- Spindle of a quadcopter's outrunner motor. It joins rotor and propeller and runs at 13,200 rpm.
- Datum: the motor's mounting face, z = 0; the propeller is on top.
- Two 685 bearings, 5 mm bore, inner rings 6.9 mm across, at z = 3 to 8 and 18 to 23. Their inner rings must be able to slide, so that a spring can preload both.
- Wave spring, 7 x 5.3 mm, 15 N when 1.7 mm high, on top of the upper bearing.
- The fixed tube round the upper bearing has an 11 mm bore up to z = 25.7.
- Rotor hub: bore 5.5 mm, from z = 26 to 31; it must never work loose.
- Propeller: bore 5.1 mm, from z = 31 to 39, under an M5 lock nut 6.2 mm high.
- 37 N of thrust pulls upward and must go into the lower bearing.
- Grit and damp grass; 8,000 a year.

The thrust path comes first. The propeller lifts its nut and the nut lifts the shaft, so the lower end needs a head under the lower bearing. I tap the end M3, 7 mm deep, for a screw and washer. The 37 N and the spring's 15 N give 52 / 5.03 = 10 MPa in that screw.

The journal is 4.99 mm from z = 3 to 24.7, so the inner rings slide with 0.01 mm of nominal play. A 6.8 mm collar above it backs the spring, runs free inside the 11 mm tube, and gives the rotor hub a face at z = 26. The hub's seat is 5.53 mm, a 0.03 mm press in its 5.5 mm bore. Above it the shaft drops to 5 mm for the propeller and the M5 thread, and ends at z = 47, 1.8 mm beyond the nut.

Stainless 420 resists damp and can be hardened. It is turned from both ends, hardened, then ground on journal and seat in one holding, so the two run true.

The model, in FreeCAD:

```python
"""Motor shaft. Journal for both bearings and the wave spring, collar, press seat for the bell, and the M5 propeller thread."""

import math
import FreeCAD as App
import Part
from FreeCAD import Vector

M3_CORE, TAP_RUNOUT = 2.5, 2
STATOR_Z = 8
STATOR_L = 15
STATOR_TOP = STATOR_Z + STATOR_L
BEARING_W = 5
SHAFT_D = 5
BELL_UNDER = 26
COLLAR_D = 6.8
SEAT_D = 5.5
SEAT_PRESS = 0.03
SEAT_TOP = 30.7
SHAFT_TOP = 47
SHAFT_TAP = 7
WAVE_FITTED = 1.7
BEARING_Z = STATOR_Z - BEARING_W
SHAFT_Z, COLLAR_Z = BEARING_Z, STATOR_TOP + WAVE_FITTED
JOURNAL_PLAY = 0.01  # the inner rings slide on the shaft
JOURNAL_D = SHAFT_D - JOURNAL_PLAY
LEAD_IN = 0.3
SEAT_LEAD_IN = 0.2
THREAD_LEAD_IN = 0.5


def blind_m3(mouth, way, depth):
    """The half section of a blind M3 thread from its mouth to the axis, with the tap drill's run-out and point."""
    floor = depth + TAP_RUNOUT
    return [(r, mouth + way * z) for r, z in [(1.5, 0), (1.5, depth), (M3_CORE / 2, depth), (M3_CORE / 2, floor), (0, floor + M3_CORE / 2 * math.tan(math.radians(20)))]]


r, journal, collar, seat = SHAFT_D / 2, JOURNAL_D / 2, COLLAR_D / 2, (SEAT_D + SEAT_PRESS) / 2
section = [
    *reversed(blind_m3(SHAFT_Z, 1, SHAFT_TAP)),
    (journal - LEAD_IN, SHAFT_Z), (journal, SHAFT_Z + LEAD_IN),
    (journal, COLLAR_Z), (collar, COLLAR_Z), (collar, BELL_UNDER), (seat, BELL_UNDER),
    (seat, SEAT_TOP - SEAT_LEAD_IN), (seat - SEAT_LEAD_IN, SEAT_TOP), (r, SEAT_TOP),
    (r, SHAFT_TOP - THREAD_LEAD_IN), (r - THREAD_LEAD_IN, SHAFT_TOP), (0, SHAFT_TOP),
]
points = [Vector(x, 0, z) for x, z in section]
profile = Part.Face(Part.makePolygon(points + points[:1]))
shaft = profile.revolve(Vector(0, 0, 0), Vector(0, 0, 1), 360)

result = shaft
Part.show(result)
```
